We need 80 of these a year, two per aircraft. The drone's wing tip plugs in with a tube, and this rib holds the inner end of the tube's sleeve.

Measure y aft from the aircraft's datum and z from the chord plane. Leading edge at y 123.4, chord 361.8 mm, NACA four-digit form with 9% of chord above and 5% below, 1.1 mm skins. A strip fills the first 14 mm of the nose. The sleeve is 28 mm outside, at y 290, z 5.5. The spar's 6 mm web stands at y 231.9, notched from above down to z 19.1; its caps are 13.2 × 4 mm, with their middles at z 29.2 and -14.7. Behind, a 3 mm web has its front face at y 409.1. The compass's 3 mm lead passes through the rib at y 355, z 4.

In a 3.8 g pull-up the sleeve pushes down with 580 N. Damp air, no fuel.

The rib must take 580 N from the sleeve to the spar, 58 mm further forward. Bearing is light: 580 / (28 × 4) = 5.2 MPa. So 4 mm birch plywood will do, laser-cut and varnished.

The sleeve's hole is 28.3 mm, which leaves room for glue. Under it 6.7 mm of wood remains, and about 9 mm above, so no window goes near it. One window lies ahead of the spar and one behind the sleeve, where the compass's lead passes.

A 6.5 mm slot from below straddles the web, whose notch takes the rib's top. The load comes from behind, and only a bridge of 7.8 × 4 mm over the web leads on to the glue in front, so the rear face must carry it: 32 × 4 = 128 mm², or 4.5 MPa. Birch plywood shears between its plies at 2 to 3 MPa, so that face alone is too weak. I therefore ask the wing's designer for two ash blocks of 10 × 10 × 30 mm, glued upright into the corners behind the web, one on each face of the rib: 128 + 2 × 300 = 728 mm², or 0.8 MPa. They fit between the caps, which are 39.9 mm apart, and the rib is left whole from the web to the sleeve's hole to take them. The skins, glued to the rib's edges, take the twist from the 58 mm lever. The caps sit in 14 mm notches. The nose stops 15.5 mm behind the leading edge, clear of the strip, and the tail ends just ahead of the rear web.

CAD program (build123d, mm):

```python
"""Outer rib. It lies in the XY plane: X is the brief's y, Y is its z, and the thickness is centred on Z = 0."""

import math
from functools import partial
from build123d import *

BOND = 0.15  # glue line
PLY = 4
ROOT_LEADING, ROOT_CHORD = 15, 545
SWEEP, TAPER = 0.055, 0.093  # per mm of span
UPPER, LOWER = 0.18, -0.10
SKIN = 1.1
ROOT_X = 232
TIP_JOINT_X = 2260
SPAR_CHORD = 0.3
CAP_T, CAP_ROOT, CAP_TIP, CAP_SINK = 4, 32, 10, SKIN + 0.25
SLEEVE_D = (54, 28)
STRINGER_T, UPPER_STRINGERS, LOWER_STRINGERS, LONG_STRINGER = 3, (0.1, 0.19, 0.46, 0.58, 0.72), (0.46, 0.58, 0.72), 0.58
NOSE_STRIP_DEPTH = 14
RIB_NOSE = NOSE_STRIP_DEPTH + 1.5
FITTING_RIB_T = 10
BOOM_RIB_T = 14
MIDDLE_RIB_X = 1400
OUTER_RIB_X = 1970
INNER_WEB_T, OUTER_WEB_T, WEB_T = 18, 6, 3  # the spar's webs, of which the inner is two plies, and the web ahead of a hinge
WEB_LAP = 8
LASER_PLAY = 0.3  # of a tube, pin or tab in a laser-cut hole
SPAR_TUBE_D = 25
TIP_SPAR_Y = 290
TIP_SPAR_Z = 5.5
FLAP_CHORD = 62
COVE = 10
BOOM_X = 725
CUT = Mode.SUBTRACT


def naca(root):
    """Half thickness of the four-digit form at the square root of the chord fraction, and its slope."""
    terms = ((1.4845, 1), (-0.63, 2), (-1.758, 4), (1.4215, 6), (-0.518, 8))
    return sum(a * root ** p for a, p in terms), sum(a * p * root ** (p - 1) for a, p in terms)


def foil_edge(nose, length, thick, wall=0.0, end=1.0, blunt=0.0, sink=0.0):
    """One surface of an aerofoil from its nose to the fraction end of its chord, taken in by wall."""
    side, points = math.copysign(1, thick), []
    for k in range(21):
        root = math.sqrt(end) * k / 20
        height, slope = naca(root)
        way = Vector(2 * root, abs(thick) * slope).normalized()
        z = abs(thick) * length * height + blunt * root ** 2 - wall * way.X - sink * max(1 - k / 3, 0)
        points.append(Vector(nose + length * root ** 2 + wall * way.Y, side * z))
    return Edge.make_spline(points, parameters=[k / 20 for k in range(21)])


def aerofoil(nose, length, upper, lower, wall=0.0, end=1.0, blunt=0.0):
    """A whole section, cut off square at the fraction end of its chord."""
    top, bottom = (foil_edge(nose, length, thick, wall, end, blunt) for thick in (upper, lower))
    return Wire([top, Edge.make_line(top @ 1, bottom @ 1), bottom])


def leading(x):
    return ROOT_LEADING + SWEEP * x


def chord(x):
    return ROOT_CHORD - TAPER * x


def spar_y(x):
    return leading(x) + SPAR_CHORD * chord(x)


def hinge_y(x):
    return leading(x) + chord(x) - FLAP_CHORD


def surface(x, y, thick):
    """Height of the wing's upper or lower surface."""
    return thick * chord(x) * naca(math.sqrt((y - leading(x)) / chord(x)))[0]


def skin_point(x, part, thick):
    """The inside of a wing skin at that part of the chord, a glue line off it, and the way in from there."""
    height, slope = naca(math.sqrt(part))
    inward = Vector(0, abs(thick) * slope, -math.copysign(2 * math.sqrt(part), thick)).normalized()
    return Vector(x, leading(x) + part * chord(x), thick * chord(x) * height) + inward * (SKIN + BOND), inward


def circles(d, *centres):
    with Locations(*centres):
        Circle(d / 2, mode=CUT)


def wing_profile(x, end_y=None, wall=SKIN + BOND):
    return Face(aerofoil(leading(x), chord(x), UPPER, LOWER, wall, (end_y - leading(x)) / chord(x) if end_y else 0.91))


def windows(x, *spans, margin=8, head=None):
    """Lightening holes between two places on the chord; head is the margin above, if that is more."""
    for y0, y1 in spans:
        top, bottom = min((surface(x, y, UPPER), surface(x, y, LOWER)) for y in (y0, y1))
        top += margin - (head or margin)
        high = min(round(top - bottom) - 2 * margin, y1 - y0 - 2)
        with Locations(((y0 + y1) / 2, round((top + bottom) / 2))):
            SlotOverall(y1 - y0, high, mode=CUT)


def blunt_nose(y):
    """Room for the nose strip, at a leading edge at y."""
    with Locations((y + RIB_NOSE, 0)):
        Rectangle(40, 80, align=(Align.MAX, Align.CENTER), mode=CUT)


STRINGERS = {"Inner stringer": ((ROOT_X + FITTING_RIB_T + 1, BOOM_X - BOOM_RIB_T / 2 - 1), (12, 12)),
             "Outer stringer": ((BOOM_X + BOOM_RIB_T / 2 + 1, OUTER_RIB_X - PLY / 2 - 1), (16, 10)),
             "Lower stringer": ((BOOM_X + BOOM_RIB_T / 2 + 1, MIDDLE_RIB_X - PLY / 2 - 1), (12, 12))}
STRINGER_RUNS = [*((name, part, UPPER) for name in ("Inner stringer", "Outer stringer") for part in UPPER_STRINGERS),
                 *(("Inner stringer", part, LOWER) for part in LOWER_STRINGERS), ("Lower stringer", LONG_STRINGER, LOWER)]


def stringer_edge(x, part, thick):
    """Upper stringers stand square to the skin, and lower ones upright, as the ribs are lowered over them."""
    at, inward = skin_point(x, part, thick)
    return at, inward if thick > 0 else Vector(0, 0, 1)


def stringer_depth(name, x):
    (x0, x1), (first, last) = STRINGERS[name]
    return first + (last - first) * (x - x0) / (x1 - x0)


def stringer_notches(x):
    for name, part, thick in STRINGER_RUNS:
        if STRINGERS[name][0][0] < x < STRINGERS[name][0][1]:
            at, inward = stringer_edge(x, part, thick)
            with Locations(Pos(at.Y, at.Z) * Rot(0, 0, math.degrees(math.atan2(inward.Z, inward.Y)))):
                Rectangle(2 * (stringer_depth(name, x) + 0.2), STRINGER_T + 0.5, mode=CUT)


def cap_width(x):
    return CAP_ROOT + (CAP_TIP - CAP_ROOT) * (x - ROOT_X) / (TIP_JOINT_X - ROOT_X)


def cap_z(x, thick):
    """The middle of the upper or lower spar cap."""
    return thick * chord(x) / 2 - math.copysign(CAP_SINK + CAP_T / 2, thick)


def cap_notches(x, radius=0.0):
    for thick in (UPPER, LOWER):
        with Locations((spar_y(x), cap_z(x, thick) + math.copysign(10 - CAP_T / 2 - 0.1, thick))):
            width = math.ceil(cap_width(x) + 0.8 + 2 * radius)
            RectangleRounded(width, 20, radius, mode=CUT) if radius else Rectangle(width, 20, mode=CUT)


def lap_z(x):
    """The floor of the notch in the spar's web that a rib lies in."""
    return cap_z(x, UPPER) - CAP_T / 2 - WEB_LAP


def before_web(x):
    return hinge_y(x) - COVE - WEB_T - 1.25


def tip_spar_hole(d=SPAR_TUBE_D):
    circles(d + LASER_PLAY, (TIP_SPAR_Y, TIP_SPAR_Z))


x = OUTER_RIB_X
end_y = before_web(OUTER_RIB_X)
spans = [(318, 385)]
extra = partial(tip_spar_hole, SLEEVE_D[1])

with BuildPart() as rib:
    with BuildSketch():
        add(wing_profile(x + PLY / 2, end_y))
        cap_notches(x)
        stringer_notches(x)
        blunt_nose(leading(x))
        with Locations((spar_y(x), lap_z(x) + 0.1)):
            Rectangle((INNER_WEB_T if x < BOOM_X else OUTER_WEB_T) + 0.5, 60, align=(Align.CENTER, Align.MAX), mode=CUT)
        windows(x, (round(leading(x) + 0.12 * chord(x)), round(spar_y(x)) - 20), head=stringer_depth("Inner stringer" if x < BOOM_X else "Outer stringer", x) + 3)
        windows(x, *spans)
        if extra:
            extra()
    extrude(amount=PLY / 2, both=True)

result = rib.part
```
